This peg passes the pull of a drive plate to the rear crossbar of a toy, and a child pushes it in and pulls it out by hand. Heights are from the top of the crossbar's boss. The bore is 3.9 mm wide down to −5.5 mm, where it steps in to 3.4 mm, and it ends at −10.7 mm. The plate is 1.5 mm thick with a hole 4.5 mm wide and 5.2 mm long. It pulls with up to 30 N, slides between 1.5 and 7.7 mm up the peg during each stroke, and must not come off the top. A shorter peg with a similar head lies in the same kit and mustn't be mistaken for it. The toy is used indoors, and 100,000 of these are needed each year.

With the plate at its highest, the shank bends at the boss: 30 N × 7.7 mm = 231 N·mm. A solid 3.86 mm section has 5.6 mm³, which gives 41 MPa. That is close to the limit of ABS, so this peg needs a load test.

For the same reason the snap is kept away from the load. The solid shank fills the 5.5 mm seat and stops on its step; only below that does the peg split into two legs, 1 mm apart, whose barbs spring out behind the bore's end. Two slides in the mould form the backs of the barbs.

The neck is 4 mm thick, loose in the plate's hole, and 9.4 mm long, so the plate stays under the head at the top of its travel. The head is 9.2 mm across for small fingers, domed, and cored from below. A raised cross on it tells it from the shorter peg.

The model, in build123d:

```python
"""Long peg. Origin under the head; the top of the crossbar's boss is at z = -9.4.
A solid shank takes the drive plate's pull, and a split end below it holds the peg in. Told from the shorter peg by a raised cross."""

import math
from build123d import *

RIB = 1.2
RIB_DRAFT = 0.6
LEAD_IN = 0.3
CATCH, CATCH_RAMP, SLIT = 0.3, 0.2, 1  # snaps: how far a barb overlaps, the rise of its back (it pulls out by hand), the gap it bends into
SNUG = 0.04
PEG_D = 3.2
PEG_PLAY = 0.1
PEG_SHOULDER = 4
LEG_L, BARB_W, BARB_L = 5, 1.8, 1.6  # split end: some 5 N click it in and 20 N pull it out
PEG_HEAD_D = 9.2
PEG_HEAD_H = 3.1
PEG_DOME = 0.8
LONG_NECK, LONG_PEG_D, LONG_END_D, LONG_SEAT = 9.4, 3.9, 3.4, 5.5
LONG_PEG_L = LONG_SEAT + LEG_L + 0.2
BASE = (Align.CENTER, Align.CENTER, Align.MIN)
HANG = (Align.CENTER, Align.CENTER, Align.MAX)


def tan(degrees):
    return math.tan(math.radians(degrees))


def drafted(sketch, root, tip, angle=RIB_DRAFT, mode=Mode.ADD):
    """Extrudes a sketch from the height root to the height tip; it narrows toward the tip."""
    prisms = [Solid.extrude(face, (0, 0, tip - root)) for face in sketch.faces()]
    neutral = Plane((0, 0, 0), z_dir=(0, 0, tip - root))
    solids = [Pos(0, 0, root) * p.draft(p.faces() - p.faces().filter_by(Plane.XY), neutral, angle) for p in prisms]
    return add(solids, mode=mode)


def rib(length, width, root, tip, angle=RIB_DRAFT, mode=Mode.ADD):
    """A drafted rib or window, with these sizes at its root."""
    return drafted(Face.make_rect(length, width), root, tip, angle, mode)


def boss(d, root, tip, angle=RIB_DRAFT, mode=Mode.ADD):
    """A drafted boss or cored hole, d across at its root."""
    return drafted(Face(Wire.make_circle(d / 2)), root, tip, angle, mode)


def pin(d, root, tip):
    """A straight pin with a lead-in at its tip."""
    with Locations(Location((0, 0, root), (180 * (tip < root), 0, 0))):
        Cylinder(d / 2, abs(tip - root) - LEAD_IN, align=BASE)
        with Locations((0, 0, abs(tip - root))):
            Cone(d / 2, d / 2 - 0.8 * LEAD_IN, LEAD_IN, align=HANG)


def peg_head(core_d, flutes=0):
    """A domed head, cored from below round a stem of core_d, with two ribs across the core."""
    with BuildPart() as head:
        with BuildSketch() as lobes:
            Circle(PEG_HEAD_D / 2)
            if flutes:
                with PolarLocations(PEG_HEAD_D / 2 + 1.5, flutes, 90 + 180 / flutes):
                    Circle(2, mode=Mode.SUBTRACT)
                fillet(lobes.vertices().filter_by(lambda v: math.hypot(v.X, v.Y) > PEG_HEAD_D / 2 - 0.01), 1.4)
        extrude(amount=PEG_HEAD_H + 2 * PEG_DOME)
        dome_r = (PEG_HEAD_D**2 / 4 + PEG_DOME**2) / (2 * PEG_DOME)
        with Locations((0, 0, PEG_HEAD_H + PEG_DOME - dome_r)):
            Sphere(dome_r, rotation=(0, 90, 0), mode=Mode.INTERSECT)
        fillet(head.faces().filter_by(GeomType.SPHERE)[0].outer_wire().edges(), 0.3)
        boss(core_d + 2.4, 0, PEG_HEAD_H - RIB, 3, Mode.SUBTRACT)
        rib(core_d + 3, BARB_W + 0.2, PEG_HEAD_H - RIB, 0)
    return head.part


def split_end(hole_d, root, catch):
    """A shank from the height root that ends in two legs, whose barbs spring out behind a hole that ends at the height catch."""
    r, crest, back = (hole_d - PEG_PLAY) / 2, hole_d / 2 + CATCH, catch - 0.05
    tip = back - BARB_L
    with BuildPart() as shank:
        with BuildSketch(Plane.XZ):
            Polygon((0, tip), (r - LEAD_IN, tip), (crest, back - 2 * CATCH_RAMP), (crest, back - CATCH_RAMP), (r, back), (0, back), align=None)
        revolve(axis=Axis.Z)
        with Locations((0, 0, tip)):
            Box(2 * PEG_D, BARB_W, BARB_L, align=BASE, mode=Mode.INTERSECT)
        with BuildSketch(Plane.XZ):
            Polygon((0, tip), (r - LEAD_IN - 0.1, tip), (r, back - 0.6), (r, root), (0, root), align=None)
        revolve(axis=Axis.Z)
        rib(SLIT + 2 * (LEG_L + BARB_L) * tan(RIB_DRAFT), 2 * PEG_D, tip, back + LEG_L, mode=Mode.SUBTRACT)
    return shank.part


with BuildPart() as part:
    add(peg_head(PEG_SHOULDER))
    boss(PEG_SHOULDER, -LONG_NECK, PEG_HEAD_H - RIB, -RIB_DRAFT)
    pin(LONG_PEG_D - SNUG, -LONG_NECK, -LONG_NECK - LONG_SEAT)
    add(split_end(LONG_END_D, -LONG_NECK - LONG_SEAT, -LONG_NECK - LONG_PEG_L))
    with BuildSketch(Plane.XY.offset(PEG_HEAD_H)):
        Rectangle(4, 1)
        Rectangle(1, 4)
    extrude(amount=PEG_DOME + 0.3)

result = part.part
```
